- Holds the fixed toothed ring of a robot joint's strain-wave gear and makes its torque measurable by strain gauges.
- Torque: 204 N m peak, 369 in an emergency. The amplifier reads up to 1.9 mV/V.
- Datum: front face of the joint's housing, z toward the motor.
- Output bearing: back face at z = 22, with a pilot of 66 mm, 2.5 long.
- Housing: room of 108 mm up to a face at z = 28, then a bore of 92 H6, 8 mm long, through which the part enters a room of 110 mm. Twelve M4 on a 100 mm circle, first at 15°, clamp bearing and part to that face. A notch in the bore at 0°, 2.5 mm deep, lets the gauges' lead past the part's rim.
- Toothed ring: 85 mm h6, front face at z = 46, 10 thick, held by 16 M4 x 16 on a 75 mm circle, first at 15°.
- The gear's flexing cup, 63 mm across, turns inside.
- Motor carrier: body of 84.8 mm from z = 61, with an O-ring of 1.5 mm cord at z = 62.6 to 64.7. Grease must stay in, and no torque may pass here.
- 3,000 a year.

All the gear's torque should pass one place where it can be read. That place is a closed round wall, 66 mm inside, 1.2 mm thick and 9 mm long. Spokes would strain more, but they would let grease out.

At 204 N m the shear stress is 204,000 / (2π × 33.6² × 1.2) = 24 MPa. Gauges at 45° then give about 0.9 mV/V, half the amplifier's span. In an emergency the stress is 43 MPa, low for 7075-T6, so the wall should spring back.

Everything else in the torque's path is thick: a 6 mm flange at the housing and a 6 mm web with the 16 threads. These run right through to the gauges' side, so their screws must go in with threadlocker, which also keeps the grease in. The ring is turned, so its pilot and the seats for bearing and toothed ring can be held concentric.

Behind the web a 3 mm skirt reaches over the motor carrier. At 91.4 mm outside it just passes the housing's bore, and then stands 9 mm clear of the housing. It is 0.3 mm clear of the carrier and touches it only through the O-ring. Torque therefore has no stiff path round the gauged wall. A taper at the skirt's mouth leads the O-ring in.

The part in build123d (millimetres):

```python
"""Large torque ring."""

import math
from collections import namedtuple
from types import SimpleNamespace
from build123d import *

PITCH = {2: 0.4, 2.5: 0.45, 3: 0.5, 4: 0.7, 5: 0.8, 6: 1, 8: 1.25}  # ISO 261, coarse
CLEARANCE = {2: 2.4, 2.5: 2.9, 3: 3.4, 4: 4.5, 5: 5.5, 6: 6.6, 8: 9}  # ISO 273, medium
GEAR_PLAY = 0.005  # off the radius of the pilots that centre the strain wave gear, h6 in H6
LEAD_IN = 0.5
BOARD = 1.6
JOINT_SIZES = dict(
    name=("Large", "Small"),
    radius=(60, 40),
    port_z=(68, 59),  # front face to the port's axis
    port=(77, 57),  # axis to the front face of the next joint
    port_r=(56, 37),
    blend=(5, 6),
    top=(159, 127),  # crown of the cap
    seam=(114, 91),  # the cap's slanted seam, on the axis
    slant=(20, 24),
    cap_taper=(4.5, 2.5),
    cap_edge=(4, 4),
    cap_crown=(2, 2),
    cap_wall=(2.4, 2),
    band=(10.5, 8),  # width of the joint band
    band_wall=(3, 2.4),
    wall=(5, 3.5),
    spigot_r=(50, 32.5),  # output flange in the next link
    spigot=(10, 8),
    link_screw=((4, 12, 12), (3, 10, 8)),  # thread, length, count
    link_screw_z=(-6.5, -5),
    link_pin=((4, 12), (3, 10)),  # clocks a spigot in its link
    pocket_r=(43, 26),  # in the output flange
    pocket_z=(-3, -2),
    flange_screw=((5, 16, 10), (4, 12, 6)),
    flange_pcd=(52, 32),
    dowel=((4, 10), (3, 8)),
    flange_pilot_r=(15, 12),
    seal_r=(55, 37.5),
    seal=(5, 4),
    bearing_z=(6, 5),  # front of the crossed roller bearing
    bearing_back=(22, 17),  # of its outer ring
    bearing_flange=(6, 5),
    bearing_body_r=(44, 30),
    race_r=(32, 22),
    roller=(4, 3),
    seat_r=(54, 36.5),  # room for bearing and torque ring
    ledge_r=(46, 31.5),  # one bore centres torque ring and stator carrier
    front_ledge=((28, 36), (21, 28)),
    rear_ledge=((76, 86), (63, 70)),
    ledge_pcd=(100, 68),
    bearing_screw=((4, 20, 12), (2.5, 16, 12)),
    carrier_screw=((4, 12, 4), (2.5, 8, 4)),
    carrier_screw_start=(65, 45),
    cable_way=(22, 16),
    flex_r=(31.5, 21.4),  # strain wave sizes 25 and 17
    flex_boss=((20, 5), (14, 3.5)),  # radius, thickness
    flex_bore_r=(10, 8),
    flex_pcd=(30, 22),
    flex_screw=((6, 16, 8), (3, 10, 10)),
    spline_z=(46, 40.5),
    spline=(10, 6.5),
    spline_r=(42.5, 30),
    spline_pcd=(75, 54),
    spline_screw=((4, 16, 16), (3, 12, 12)),
    gauge_r=((33, 34.2), (22.5, 23.4)),  # gauged wall of the torque ring
    gauge_end=(40, 35),
    cam_screw=((3, 12, 4), (2, 8, 4)),
    shaft_z=(53, 44.5),
    shaft_bore_r=(9, 8.75),
    front_bearing=((30, 42, 7), (25, 37, 7)),  # 6806, 6805
    front_bearing_z=(59, 49.5),
    rear_bearing=((25, 37, 7), (25, 32, 4)),  # 6805, 6705
    rear_bearing_z=(100, 79),
    wave_washer=((32.1, 36.5), (28.5, 31.5)),  # bore and outside; it presses on the rear bearing's outer ring only
    tube_bearing=((15, 21, 4), (15, 21, 4)),  # 6702 on a cable tube of 15 x 1, whose bore passes the harness's finished plugs
    stator_r=(38, 25),
    stator_bore_r=(25.5, 17.5),
    stator_rim=(2, 1.6),
    stator_z=(71, 61),
    stack=(26, 14),
    winding=(5, 4),
    rotor_bore_r=(19, 14),
    carrier_wall=(4, 3),
    carrier_flange=(5, 2.5),
    shield_top=(109, 85),
    key=((3, 10, 1.8), (2, 8, 1.2)),  # DIN 6885 A: width, length, depth in the shaft
    brake_r=(38, 24),
    brake=(15, 12),
    brake_hub=(3, 2),  # its wall
    brake_pcd=(68, 42),
    brake_screw=((3, 16, 3), (2.5, 12, 3)),
    brake_grip=(10.5, 7.5),
    code_r=(22, 22),  # encoder rings
    pillar_r=(42, 28),
    pillars=((32, 8), (28, 6)),  # under the driver and the cap
    post=(22, 18),  # under the encoder reader
    board_r=(48, 32),
    board_bore_r=(8.5, 6.5),
    tube_socket_r=(10.9, 8.4),  # where the harness leaves its plugs for the cable tube
    board_flat=(45.5, 28),  # where the harness turns down
    lead_r=(51, 33.4),  # where leads pass the boards
    lane_r=(3, 2),  # of the harness in the cable tube
    phase_wire=(2.4, 1.5),  # 2 and 0.75 mm2
)
LARGE, SMALL = (SimpleNamespace(**{size: both[k] for size, both in JOINT_SIZES.items()}) for k in (0, 1))
SEAT_ROOM = 0.15  # round the flanges of output bearing and torque ring
RING_PILOT = 3
GLAND = 1.2
for j in (LARGE, SMALL):
    j.seam_rise = j.radius * math.tan(math.radians(j.slant))
    j.bore_r = j.radius - j.wall
    j.flex_z = j.bearing_back + 2
    j.gear_room_top = j.spline_z + j.spline + j.spline_screw[0] + 1
    j.skirt_top = j.gear_room_top + 5.5
    j.skirt_r = j.spline_r + 0.2
    j.gland_r, j.gland_z = j.skirt_r - GLAND, j.gear_room_top + 1.6
    j.way_floor = j.stator_r + j.carrier_wall + 0.5
    j.flange_top = j.rear_ledge[1] + j.carrier_flange
    j.stack_top = j.stator_z + j.stack
    j.carrier_top = j.stack_top + j.winding + 3
    j.rear_bearing_top = j.rear_bearing_z + j.rear_bearing[2]
    j.tail_r = j.rear_bearing[0] / 2 - 0.1
    j.key_z = j.shield_top + j.brake / 2 - 1
    j.cam_pcd = j.front_bearing[0] / 2 + j.shaft_bore_r
    j.reader_z = j.shield_top + j.post
    j.driver_z = j.shield_top + j.pillars[0]
    j.cap_seat = j.driver_z + BOARD + j.pillars[1]
    j.shaft_end = j.reader_z - 2.5
    j.tube_r = j.tube_bearing[0] / 2
    j.tube_z = j.pocket_z + 2
    j.tube_end = j.reader_z + 7.6
    j.set_screw_z = j.reader_z + 6.3
UP = (Align.CENTER, Align.CENTER, Align.MIN)
DOWN = (Align.CENTER, Align.CENTER, Align.MAX)
Holes = namedtuple("Holes", "kind d pcd count start z way depth counterbore", defaults=[None])


def polar(r, angle, z=0.0):
    return Vector(r * math.cos(math.radians(angle)), r * math.sin(math.radians(angle)), z)


def angles(count, start=0.0):
    return [start + k * 360 / count for k in range(count)]


def corners(profile):
    """Points (r, z, radius of the arc that ends there) of a half section given as (r, z[, chamfer[, arc radius]])."""
    full = [(*point, 0, 0)[:4] for point in profile]
    points = []
    for before, (r, z, bevel, arc), after in zip(full[-1:] + full, full, full[1:] + full[:1]):
        for other in (before, after) if bevel else (before,):
            share = bevel / math.dist((r, z), other[:2])
            points.append((r + (other[0] - r) * share, z + (other[1] - z) * share, arc))
    return points


def half_section(profile, rounded=(), radius=0):
    """The sketch of a turned shape; the corners listed in rounded take the radius."""
    points = corners(profile)
    with BuildSketch(Plane.XZ, mode=Mode.PRIVATE) as section:
        with BuildLine():
            for start, (r, z, arc) in zip(points[-1:] + points, points):
                if arc:
                    RadiusArc(start[:2], (r, z), arc)
                else:
                    Line(start[:2], (r, z))
        make_face()
        if rounded:
            fillet([v for v in section.vertices() if any(math.dist((v.X, v.Y), p[:2]) < 1e-6 for p in rounded)], radius)
    return section.sketch


def tap_run_out(d):
    """How much deeper than its thread a blind hole is drilled."""
    return round(3 * PITCH[d], 1)


def drill(*patterns):
    for h in patterns:
        steps = [(h.d, h.depth)] + ([h.counterbore] if h.counterbore else [])
        if h.kind == "blind":
            steps.append((h.d - PITCH[h.d], h.depth + tap_run_out(h.d)))
        with Locations(*[polar(h.pcd / 2, a, h.z) for a in angles(h.count, h.start)]):
            for d, depth in steps:
                Cylinder(d / 2, depth, align=UP if h.way > 0 else DOWN, mode=Mode.SUBTRACT)


def torque_ring_profile(j):
    """Its pilot lies in the housing's bore, and its own bores centre the output bearing and the circular spline. The skirt meets the stator carrier through an O-ring only."""
    (inner, outer), seat, rim, pilot = j.gauge_r, j.front_ledge[0], j.ledge_r - 0.3, j.ledge_r - GEAR_PLAY
    return [(inner, j.bearing_back, 0.3), (j.seat_r - SEAT_ROOM, j.bearing_back, 0.3), (j.seat_r - SEAT_ROOM, seat, LEAD_IN), (pilot, seat), (pilot, seat + RING_PILOT - LEAD_IN),
            (rim, seat + RING_PILOT), (outer, seat + RING_PILOT), (outer, j.gauge_end), (rim, j.gauge_end), (rim, j.skirt_top, 0.2), (j.skirt_r + 0.4, j.skirt_top),
            (j.skirt_r, j.skirt_top - 1.2), (j.skirt_r, j.spline_z + 2.5), (j.spline_r, j.spline_z + 2), (j.spline_r, j.spline_z), (inner, j.spline_z, 0.3)]


def torque_ring_holes(j):
    return [Holes("clear", CLEARANCE[j.bearing_screw[0]], j.ledge_pcd, j.bearing_screw[2], 15, j.bearing_back, 1, j.front_ledge[0] - j.bearing_back),
            Holes("tap", j.spline_screw[0], j.spline_pcd, j.spline_screw[2], 15, j.spline_z, -1, j.spline_z - j.gauge_end)]


j = LARGE

with BuildPart() as part:
    revolve(half_section(torque_ring_profile(j)), Axis.Z)
    drill(*torque_ring_holes(j))

result = part.part
```
